At the bottom of a car-charging plug's round nose, this seal covers the floor, so that water and grit don't settle round the roots of the five contact tubes. The car's inlet comes down toward it at every plugging.

Datum: nose axis, with z = 0 at the flange's front. The floor is at z -1.5 and the bore there is 35.1 mm across, slightly wider toward the mouth, 35 mm away. The tubes rise from the floor. At their roots they measure 10.35 mm at (±7.85, 6.8), 9.45 at (0, -10.6) and 7.15 at (±10.65, -5.6), and they taper by half a degree.

It is pushed in from the mouth, has no other support, and must not come out with the inlet. Outdoors, -30 to 50 °C, with warm contacts beside it. Yearly need: 30,000.

With no screw or glue to hold it, the seal has to hold itself. Its five holes are about 92% of the tubes' size at the root, so it is stretched over them and grips each root. Silicone keeps that stretch in frost and beside warm contacts. It is compression moulded.

The disc is 1.5 mm thick, which brings its face level with the flange's front. At 35.6 mm across it is 0.5 mm larger than the bore and presses on the wall all round.

Near the edge a narrow lip stands 0.5 mm above the face, toward the inlet's rim. It is soft enough to give way if the rim reaches it. The outer corner is bevelled at 45 degrees.

The thinnest web between two holes is about 4 mm, enough to stretch over the tubes without tearing.

The model, in FreeCAD:

```python
"""Face seal. Here z = 0 is its back, on the nose's floor, 1.5 mm below the flange's front; z points to the mouth."""

import FreeCAD as App
import Part
from FreeCAD import Vector

NOSE_BORE = 35.2
SEAL_H = 2
SEAL_SEAT = 1.5
SOCKETS = {"Power": dict(at=[(-7.85, 6.8), (7.85, 6.8)], tube=10.3),
           "Earth": dict(at=[(0, -10.6)], tube=9.4),
           "Signal": dict(at=[(-10.65, -5.6), (10.65, -5.6)], tube=7.1)}


r = NOSE_BORE / 2 + 0.2
points = [(0, 0), (r, 0), (r, 1), (r - 1, SEAL_H), (r - 1.5, SEAL_H), (r - 1.8, SEAL_SEAT), (0, SEAL_SEAT), (0, 0)]
profile = Part.Face(Part.makePolygon([Vector(x, 0, z) for x, z in points]))
seal = profile.revolve(Vector(0, 0, 0), Vector(0, 0, 1), 360)
for s in SOCKETS.values():  # stretched over the five tubes, which hold it
    for x, y in s["at"]:
        seal = seal.cut(Part.makeCylinder(0.92 * s["tube"] / 2, SEAL_H, Vector(x, y, 0)))

result = seal
Part.show(result)
```
